- Lies between a motor's cast terminal box and its lid, and keeps out oil and water jets (IP65).
- Datum: middle of the lid's seat, 48 mm wide (x) and 63.5 mm long (y), corners 2 mm.
- M3 screws at x = ±19.5, y = 3.
- Beside each screw, on its outer side, a bare land of the lid, 4 x 4.6 mm from x = 19.8 to 23.8, must touch the box for the earth. The lands leave a gap of 0.8 mm.
- The box's rim is 3.2 mm wide at the sides and reaches in to x = 16 at the screws.
- A lug on the lid, 12 x 2.4 mm, hangs through at y = -22.3.
- The lid is opened for service. 2,000 a year.

With the gap fixed at 0.8 mm by metal, a 1 mm nitrile sheet is squeezed by 20%. A steel-rule die cuts it in one stroke.

The opening is 30 x 53.5 mm. That leaves 9 mm of rubber at the sides, more than the rim needs, and makes the frame stiff enough to lay on a sloping seat without twisting. The lug passes with 3 mm to spare at the front.

Round each land I cut away 0.3 mm more than its size. These notches meet the 3.4 mm screw holes and are open to the outside, so the seal has to run inside the screws. There the sheet is 2.8 mm wide, of which the box's rim backs 1.8 mm. It is the narrowest place of the joint, and I accept it to have earth and squeeze set by the same lands.

The model, in CadQuery:

```python
"""Lid gasket."""

import math
import cadquery as cq

CLEAR = {2.5: 2.9, 3: 3.4, 4: 4.5, 5: 5.5, 6: 6.6}  # ISO 273 medium clearance holes
GASKET_T = 1
LAND_PLAY = 0.3
SPLIT_L = 63.5
LID_W = 48
LID_SCREWS, LID_SCREW_Y = 39, 3
LID_LAND = (4, 4.6)  # a bare land of the lid beside each screw, which touches the box and earths the lid


def rounded(width, length, radius):
    return cq.Workplane("XY").rect(width, length).extrude(GASKET_T).edges("|Z").fillet(radius)


LID_HOLES = [(side * LID_SCREWS / 2, LID_SCREW_Y) for side in (1, -1)]


def lid_lands(play=0):
    length, width = LID_LAND
    return (
        cq.Workplane("XY")
        .pushPoints([(x + math.copysign(length / 2 + LAND_PLAY, x), y) for x, y in LID_HOLES])
        .rect(length + 2 * play, width + 2 * play)
        .extrude(GASKET_T)
    )


outside = rounded(LID_W, SPLIT_L, 2).cut(lid_lands(LAND_PLAY))
opening = rounded(LID_SCREWS - 9, SPLIT_L - 10, 3)
holes = cq.Workplane("XY").pushPoints(LID_HOLES).circle(CLEAR[3] / 2).extrude(GASKET_T)

result = outside.cut(opening).cut(holes)
```
